Background: a robot car carries its battery slung under a sheet-metal chassis. The pack must not slide, and nothing sharp may touch it.

Datum: the pack's middle; x rearward, z up, mm.
- Pack: two cells side by side, 68 long, 37 wide, 18.5 high, 95 g. A 3 mm lead leaves the middle of its rear end.
- Chassis underside at z = 14.5, sheet 2 thick, with 4.3 holes at x = −21.5, y = 0 and x = 26.5, y = ±8. Another part lies flat on top of the sheet.
- Thin leads, up to 1.3 thick, cross between this part and the chassis.
- Motor screws end 20.0 either side of the middle plane at x = 28, z = 5.75 and z = −11.75.
- Chassis front wall at x = −36.5.
- A strap 16 wide, centred at x = 15, pulls pack and part up against the chassis.
- Hard starts push the pack endwise with about 0.9 N.
- 2,000 a year, indoors.

The pack needs end stops, a shield at the screws and a fixed place under the chassis. One ABS moulding can do all three: a hood that covers the pack's upper half and is open below, so the strap can press the cells into it.

Its walls are 1.4 mm and reach 4 mm below the cells' axes. That puts plastic between cells and upper screw ends; the lower ends lie below the hood, over 5 mm clear of the cells. The top edges are rounded to follow the cells, which also draws the hood away from those screws. Play at the open rim is 0.4 mm at each end and 0.3 mm at each side; the 1° draft narrows it to 0.17 mm at each end under the roof and 0.23 mm at each side at the cells' axes. The front stays 0.7 mm off the chassis wall.

Three bosses hold the roof 3.85 mm below the chassis, leaving the leads a way across. Pegs of 3.9 mm on top enter the sheet by 1.8 mm, so they end below its upper face. The bosses are bored from inside to avoid thick spots. A notch in the rear wall lets the lead out.

The model, in CadQuery:

```python
"""Pack cradle. A hood over the pack, whose middle is its origin. It stops the cells at both ends and keeps them off the motor screws; its bosses leave the leads a way under the chassis."""

import math
import cadquery as cq

DRAFT = 1
PITCH = 8
SHEET = 2
CHASSIS_TOP = 52
CRADLE_PEGS = [(-70, 0), (-22, -PITCH), (-22, PITCH)]
CELL_D, PACK_L, PACK_X, PACK_Z = 18.5, 68, -48.5, 35.5
CRADLE_WALL, CRADLE_SKIRT, CRADLE_SIDE_PLAY, CRADLE_END_PLAY, CRADLE_R = 1.4, 4, 0.3, 0.4, 1.9
CRADLE_L, CRADLE_W = PACK_L + 2 * (CRADLE_END_PLAY + CRADLE_WALL), 2 * (CELL_D + CRADLE_SIDE_PLAY + CRADLE_WALL)
CRADLE_BOSS, PEG_D, PEG_H, PEG_BORE, NOTCH_W, NOTCH_H, NOTCH_DRAFT = 5.6, 3.9, 1.8, 1.8, 6, 6.5, 5
PACK_LEAD_D = 3


def lean(height, angle=DRAFT):
    return height * math.tan(math.radians(angle))


def at_pegs(solid):
    """The solid at each of the cradle's pegs."""
    places = [(x - PACK_X, y) for x, y in CRADLE_PEGS]
    return cq.Workplane("XY").pushPoints(places).eachpoint(lambda loc: solid.moved(loc))


def tube(d, height, z, angle=DRAFT):
    """Drafted bosses that stand at height z."""
    return at_pegs(cq.Solid.makeCone(d / 2, d / 2 - lean(height, angle), height, cq.Vector(0, 0, z)))


def bore(d, depth, z, angle):
    """Drafted holes that widen downwards from height z."""
    return at_pegs(
        cq.Solid.makeCone(d / 2, d / 2 + lean(depth, angle), depth, cq.Vector(0, 0, z), cq.Vector(0, 0, -1))
    )


def cradle_body(inset):
    """The cradle's outside, or with a wall's inset its room."""
    top = CELL_D / 2 + CRADLE_WALL - inset
    return (
        cq.Workplane("XY", origin=(0, 0, -CRADLE_SKIRT))
        .rect(CRADLE_L - 2 * inset, CRADLE_W - 2 * inset)
        .extrude(CRADLE_SKIRT + top, taper=DRAFT)
        .edges("|X and >Z")
        .fillet(top)
        .faces("<X or >X")
        .edges("not <Z")
        .fillet(CRADLE_R - inset)
    )


def lead_notch(length):
    """Where the pack's lead leaves through the rear wall."""
    half = NOTCH_W / 2
    half_top = half - lean(NOTCH_H, NOTCH_DRAFT)
    return (
        cq.Workplane("YZ", origin=(PACK_L / 2, 0, -CRADLE_SKIRT))
        .polyline([(-half, 0), (half, 0), (half_top, NOTCH_H), (-half_top, NOTCH_H)])
        .close()
        .extrude(length)
        .edges("|X and >Z")
        .fillet(PACK_LEAD_D / 2)
    )


top = CHASSIS_TOP - SHEET - PACK_Z
result = (
    cradle_body(0)
    .union(tube(CRADLE_BOSS, top - CELL_D / 2, CELL_D / 2))
    .union(tube(PEG_D, PEG_H, top))
    .edges(">Z")
    .chamfer(0.4)
    .cut(cradle_body(CRADLE_WALL))
    .cut(bore(PEG_BORE, top + PEG_H, top + PEG_H, 3 * DRAFT))
    .cut(lead_notch(2 * CRADLE_WALL))
)
```
